Each wing of a 35 kg drone has two spars. In both, carbon strips above and below take the bending. This part is the front spar's web: it keeps the strips apart, carries shear and locates the ribs.

Datum: wing root and chord plane; s outboard, in mm.

- It stands 38 mm ahead of the wing's spar line, square to the root.
- The strips are 6 mm wide and 3 mm thick and must run unbroken. Their outer faces lie 26 mm above and 20 mm below the chord plane at the root, and about 7 and 6 mm at the tip.
- Root rib: s = 0 to 12, with a mortise 8.5 × 20.2 mm centred 3 mm above the chord plane.
- Further ribs start at s = 238 (12 thick), 532, 780 and 1,015 (6 thick), slotted from below up to the chord plane, and notched on top, 6.2 mm wide and 3.1 mm deep, for the upper strip.
- Tip plate at s = 1,054.
- Shear up to 0.8 kN between the first two ribs, in a hard landing.
- 400 a year.

Since carbon strips take the bending, the web can be light. I laser-cut it from 6 mm plywood, the width of the strips. It tapers from 40 mm high at the root to about 7 mm, and leaves 0.1 mm for glue under each strip.

The ribs are slotted from below, so the web is slotted from above, down to the chord plane, with 0.1 mm of play on each side. The parts then lock at their stations, and both strips pass unbroken.

The most stressed section is under the slot at s = 238, where about 14 mm of web remains. Alone it would see a peak of 1.5 × 800/(14.3 × 6) = 14 MPa in shear, and birch plywood is good for only 9 to 10 MPa. It can't do without the rib's help, so that joint must be well glued to the rib, at the ends of the slot and on the web's sides. Even so it has nothing in hand. At 9 MPa the web takes 9 × 14.3 × 6/1.5 = 515 N, and the other 285 N must enter the rib by the end of the slot, 19.5 × 6 = 117 mm². That is 2.4 MPa across the rib's veneers, which hold only 2 to 3. So spruce blocks, 6 × 6 and 30 mm high, must be glued into the four corners between web and rib. They add 2 × 6 × 30 = 360 mm² on each face of the rib, and leave 0.6 MPa.

An 11.5 mm tenon, 20 mm high, enters the root rib. Alone it would see 1.5 × 800/(20 × 6) = 10 MPa, all that the plywood is good for, so the web's end must also be glued to the rib above and below it. At 9 MPa the tenon takes 720 N, and those 19.6 × 6 = 118 mm² take the other 80 N at 0.7 MPa. The outer end stops 2 mm short of the tip plate.

The part in CadQuery (millimetres):

```python
"""The front spar's web, drawn flat: x outboard from the wing root, y up from the chord plane, z from the web's middle plane, forward on the left wing and aft on the right."""

import math
import cadquery as cq

BOND = 0.1
BED = 1.1  # of elastic polyurethane, wherever wood or carbon runs along a skin: ABS grows 3 mm a metre more than they do in the sun
PLY, HEAVY_PLY = 6, 12
TAB_PLAY = 0.1  # each side of a tab or in a slot


class Panel:
    def __init__(self, root, tip, nose, tail, wall, upper, lower):
        self.root, self.tip = root, tip
        self.nose, self.tail = nose, tail
        self.wall = wall
        self.upper, self.lower = upper, lower


WING_UPPER = ((0, 0), (0.008, 1.2), (0.03, 2.5), (0.08, 4.1), (0.15, 5.5), (0.24, 6.6), (0.35, 7.1), (0.47, 6.8), (0.6, 5.7), (0.72, 4.144))
WING_LOWER = ((0, 0), (0.008, 1.1), (0.03, 2.2), (0.08, 3.6), (0.15, 4.7), (0.24, 5.4), (0.34, 5.55), (0.44, 5.152))
WING = Panel(0, 1060, (180, 61), (-221, -150), 2, WING_UPPER, WING_LOWER)
EDGE = 1  # half the thickness of a trailing edge
ROOT_RIB, PYLON_RIB, INNER_RIB, MIDDLE_RIB, OUTER_RIB = (0, HEAVY_PLY), (238, HEAVY_PLY), (532, PLY), (780, PLY), (1015, PLY)
SPAR_X = (38, -13)
TENON_Z = 3
TENON_H = 20
CAP_T = 3
TIP_GAP = 2
X = cq.Vector(1, 0, 0)
Y = cq.Vector(0, 1, 0)


def edges_at(panel, s):
    """x of the leading and the trailing edge at a station."""
    t = (s - panel.root) / (panel.tip - panel.root)
    return [a + (b - a) * t for a, b in (panel.nose, panel.tail)]


def aft_slope(table):
    return table[-1][1] / 100 / (1 - table[-1][0])


def foil_points(panel, s, side, inset=0):
    """One side of a section from the leading edge to where it runs straight, and the end of that straight."""
    nose, tail = edges_at(panel, s)
    table, chord = panel.upper if side > 0 else panel.lower, nose - tail
    slope = aft_slope(table)
    outer = [cq.Vector(nose - f * chord, s, side * (h * chord / 100 + EDGE * min(1, (f / 0.08) ** 0.5))) for f, h in table]
    normals = [X * -1, *(Y.cross((b - a).normalized() + (c - b).normalized()).normalized() * -side for a, b, c in zip(outer, outer[1:], outer[2:])),
               cq.Vector(slope, 0, -side).normalized()]
    drop = inset * math.hypot(1, slope) - EDGE
    end = cq.Vector(tail + drop / slope, s, 0) if drop > 0 else cq.Vector(tail, s, -side * drop)
    return [p + n * inset for p, n in zip(outer, normals)], end


def foil_height(panel, s, x, side, inset=0):
    points, end = foil_points(panel, s, side, inset)
    for a, b in zip(points, [*points[1:], end]):
        if b.x <= x <= a.x:
            return a.z + (b.z - a.z) * (x - a.x) / (b.x - a.x)
    return 0


def spar_height(x, s, side, t=PLY):
    """The room under the skin's bed for a spar of thickness t."""
    return min(abs(foil_height(WING, s, x + dx, side, WING.wall + BED)) for dx in (-t / 2, t / 2))


SLOTTED_RIBS = (PYLON_RIB, INNER_RIB, MIDDLE_RIB, OUTER_RIB)
SPAR_STATIONS = (ROOT_RIB[1] + TAB_PLAY, *(sum(rib) for rib in SLOTTED_RIBS), WING.tip - PLY - TIP_GAP)


def spar_edge(x, side, inset, span=SPAR_STATIONS, t=PLY):
    return [(s, side * (spar_height(x, s, side, t) - inset)) for s in span]


x = SPAR_X[0]

spar = (
    cq.Workplane("XY", origin=(0, 0, -PLY / 2))
    .polyline(spar_edge(x, -1, CAP_T + BOND) + spar_edge(x, 1, CAP_T + BOND)[::-1])
    .close()
    .extrude(PLY)
    .moveTo(ROOT_RIB[1] + TAB_PLAY, TENON_Z)
    .rect(2 * ROOT_RIB[1] - 1, TENON_H)
    .extrude(PLY)
)
for start, t in SLOTTED_RIBS:
    slot = cq.Workplane("XY").box(t + 2 * TAB_PLAY, 40, 2 * PLY, centered=(True, False, True))
    spar = spar.cut(slot.translate((start + t / 2, -TAB_PLAY, 0)))

result = spar
```
